Design the lower half of a drone's nose fairing; 20,000 a year. Datum: centre line at the seam with the upper half; x forward from the frame's front face, z up.

- Upper half: its rim runs from x 8 to 171, y ±150, front corners cut by 78 mm. What is left of its gate, 8 mm wide, can stand below the rim on the right at x 55.
- Deck: 141 mm wide, underside at z −25. Posts above it take M4 screws from below at x 14 and 97, y ±56. Plugs under it reach z −50, and their leads turn beneath.
- Frame: its corners stand forward to x 4, slanting from y ±119 to x 5.3 at y ±157, and their screw heads reach x 10, out to y ±109 and down to z −17. Harnesses enter through bushes of 21 mm bore at y ±88, z −43.
- Front: a camera module 124 mm wide and 30 mm high, centred on the seam.
- Hung from the floor: a 70 g tilting camera, M3 at x 65, y ±16, lead between; two antennas with M8 studs at x 118, y ±44.

It stands in sun, spray and hose water, which must drain. Cooling air enters here.

Sun and hose water point to ASA, which weathers well unpainted. A thin shell with this many openings is a moulding, with a 2 mm wall throughout.

The rim follows the upper half. From there flat facets lean inward to a floor 68 mm below the seam, so the part leaves its mould freely. Inside, 16 mm remains under the plugs for the leads to turn.

The deck lies well above the floor. Four wells, 10.5 mm wide, rise from below to meet its underside, so short M4 screws clamp the shell against the deck without bending the floor. The two wells beside the frame are open toward it.

The rear edge is notched for screw heads, deck and harnesses, and the front edge for the camera module. All these notches open at the rim, so the core can form them without slides.

Nine 22 x 3 mm slots in the floor let air in and water out. The floor also has the holes for the camera, its lead and the antennas.

The part in CadQuery (millimetres):

```python
"""Nose tray. Here x runs aft from the drone's middle, so the frame's front face lies at x -235; y is to the right, z up from the seam.
With end = 1 the same lines make the tail's tray."""

import cadquery as cq

BOTH = (1, -1)
CLEAR = {3: 3.4, 4: 4.5, 5: 5.5, 6: 6.6}
COVE = 1
SEAT_COVE = 0.7
SHUT_OFF = 3  # the lean of edges along which cavity and core meet
BEAM_Z = 548
BEAM_H = 50
FRAME_X = 235
WING_T = 4
HARNESS_Y = 88
DECK_W = 141
POSTS = [(x, y) for x in (14, 97) for y in (-56, 56)]  # the standoffs that carry the covers
DECK_Z = BEAM_Z - BEAM_H / 2
WALL, EDGE_R, SEAM_Z = 2, 8, 548
COVER_X = FRAME_X + WING_T + 2
NOSE_TOP = [(SEAM_Z - 1, -406, -121, 150, 78, 10), (582, -403, -123, 148, 77, 10), (608, -366, -136, 116, 52, 10)]
NOSE_LOW = [(SEAM_Z + 1, -406, -COVER_X, 150, 78, 10), (518, -402, -COVER_X - 2, 146, 76, 10), (480, -374, -COVER_X - 5, 108, 48, 10)]
TAIL_TOP = [(SEAM_Z - 1, 197, 356, 134, 10, 58), (594, 199, 353, 131, 10, 57), (618, 203, 346, 116, 10, 50)]
TAIL_LOW = [(SEAM_Z + 1, COVER_X, 356, 134, 10, 58), (475, COVER_X + 3, 348, 80, 10, 14)]
VISION_W = 124
VISION_H = 30
CAMERA_X = -300
CAMERA_SCREWS = (-16, 16)
LINK_X, LINK_Y = -353, 44  # the radio link's antennas
COVER_GATES, COVER_GATE, GATE_RELIEF = {-1: (-290, NOSE_TOP[0][3] - 1.6), 1: (TAIL_TOP[0][2] - 1.6, 0)}, (8, 1.8), 0.7


def mirrored(half):
    """Completes an outline that is symmetric about its x axis."""
    return half + [(x, -y) for x, y in half[::-1]]


def level(z):
    return cq.Workplane("XY", origin=(0, 0, z))


def block(w, h, points, z0, z1, draft):
    """Rectangular blocks from z0 to z1; they narrow by the draft on the way."""
    return level(z0).pushPoints(points).rect(w, h).extrude(z1 - z0, taper=draft)


def edges_at(part, z):
    return [e for e in part.edges().vals() if all(abs(e.positionAt(t).z - z) < 0.01 for t in (0, 0.3, 0.7))]


def creases(part, before):
    """The sharp edges along which the last feature meets the body as it was before."""
    skin, old = before.val().Shells()[0], cq.Compound.makeCompound(before.edges().vals())

    def gap(shape, edge, t):
        return shape.distance(cq.Vertex.makeVertex(*edge.positionAt(t).toTuple()))

    return [e for e in part.edges().vals() if gap(skin, e, 0.5) < 0.01 < gap(old, e, 0.37)]


def faceted(rows, inset=0, r=EDGE_R):
    """A faceted solid through eight-sided rows, all edges rounded; with an inset, the room inside a wall."""
    rings = []
    for k, (z, x0, x1, half, c0, c1) in enumerate(rows):
        x0, x1, half, c0, c1 = x0 + r, x1 - r, half - r, c0 - r / 2, c1 - r / 2
        z += r * (k == len(rows) - 1)
        ring = mirrored([(x0, half - c0), (x0 + c0, half), (x1 - c1, half), (x1, half - c1)])
        rings.append([cq.Vector(x, y, z) for x, y in ring])
    polygons = [rings[0][::-1], rings[-1]]
    for a, b in zip(rings, rings[1:]):
        polygons += [[a[i - 1], a[i], b[i], b[i - 1]] for i in range(len(a))]
    faces = [cq.Face.makeFromWires(cq.Wire.makePolygon(p, close=True)) for p in polygons]
    core = cq.Solid.makeSolid(cq.Shell.makeShell(faces))
    shells = core.shell([], r - inset).Shells()
    outer = max(shells, key=lambda s: s.BoundingBox().DiagonalLength)
    return cq.Workplane(obj=cq.Solid.makeSolid(outer))


def from_seam(rows):
    return [(z - SEAM_Z, *rest) for z, *rest in rows]


def posts(end):
    return [(end * (FRAME_X + x), y) for x, y in POSTS]


def low_skin(end, inset=0):
    rows = from_seam(TAIL_LOW if end > 0 else NOSE_LOW)
    whole = faceted(rows, inset).cut(level(inset).rect(1000, 400).extrude(20 - inset))
    d = 10.5 + 2 * inset  # screw wells; the two next to the frame are open toward it
    bottom, top = rows[-1][0] - 1, DECK_Z - SEAM_Z - WALL + inset
    open_well = cq.Sketch().rect(d + 30, d).vertices().fillet(d / 2 - 0.2)
    open_wells = (
        level(bottom)
        .pushPoints([(x - end * 15, y) for x, y in posts(end)[:2]])
        .placeSketch(open_well)
        .extrude(top - bottom, taper=1)
    )
    round_wells = level(bottom).pushPoints(posts(end)[2:]).circle(d / 2).extrude(top - bottom, taper=1)
    skin = whole.cut(open_wells).cut(round_wells)
    mouths = creases(skin, whole)
    if inset:
        return skin.newObject([e for e in mouths if e.Center().z < top - 1]).fillet(COVE)
    return skin.newObject([e for e in edges_at(skin, top) if e not in mouths]).fillet(SEAT_COVE)


end = -1

deck, floor = DECK_Z - SEAM_Z, (TAIL_LOW if end > 0 else NOSE_LOW)[-1][0] - SEAM_Z
cover = low_skin(end).cut(low_skin(end, WALL))
cover = cover.cut(level(deck - 4).pushPoints(posts(end)).circle(CLEAR[4] / 2).extrude(5))
cover = cover.cut(block(COVER_GATE[0] + 2, COVER_GATE[0] + 2, [COVER_GATES[end]], 1, -GATE_RELIEF, SHUT_OFF))  # for what is left of the top cover's gate

slots = (  # air inlets and drains
    level(floor + WALL + 1)
    .pushPoints([(end * (FRAME_X + 38), 9 * k) for k in range(-4, 5)])
    .placeSketch(cq.Sketch().rect(22, 3).vertices().fillet(1.2))
    .extrude(-(WALL + 2), taper=1)
)
cover = cover.cut(slots)
cover = cover.cut(block(16, 220, [(end * (COVER_X - 2), 0)], 1, deck + 5, 1))  # for the corners' screws
cover = cover.cut(block(16, DECK_W + 4, [(end * (COVER_X - 2), 0)], 1, deck - 0.5, 1))  # for the deck
if end > 0:
    cover = cover.cut(block(16, 70, [(COVER_X - 1, 0)], 1, floor + 5, 1))  # for the pumps' and valves' leads
else:
    cover = cover.cut(block(16, 28, [(-COVER_X, s * HARNESS_Y) for s in BOTH], 1, floor + 14, 1))  # for the harness
    cover = cover.cut(block(40, VISION_W + 1.5, [(NOSE_LOW[0][1], 0)], 1, -VISION_H / 2 - 0.3, 1))
    for d, points in (
        (CLEAR[3], [(CAMERA_X, y) for y in CAMERA_SCREWS]),
        (10, [(CAMERA_X, 0)]),
        (8.5, [(LINK_X, s * LINK_Y) for s in BOTH]),
    ):
        cover = cover.cut(level(floor - 1).pushPoints(points).circle(d / 2).extrude(5))

result = cover
```
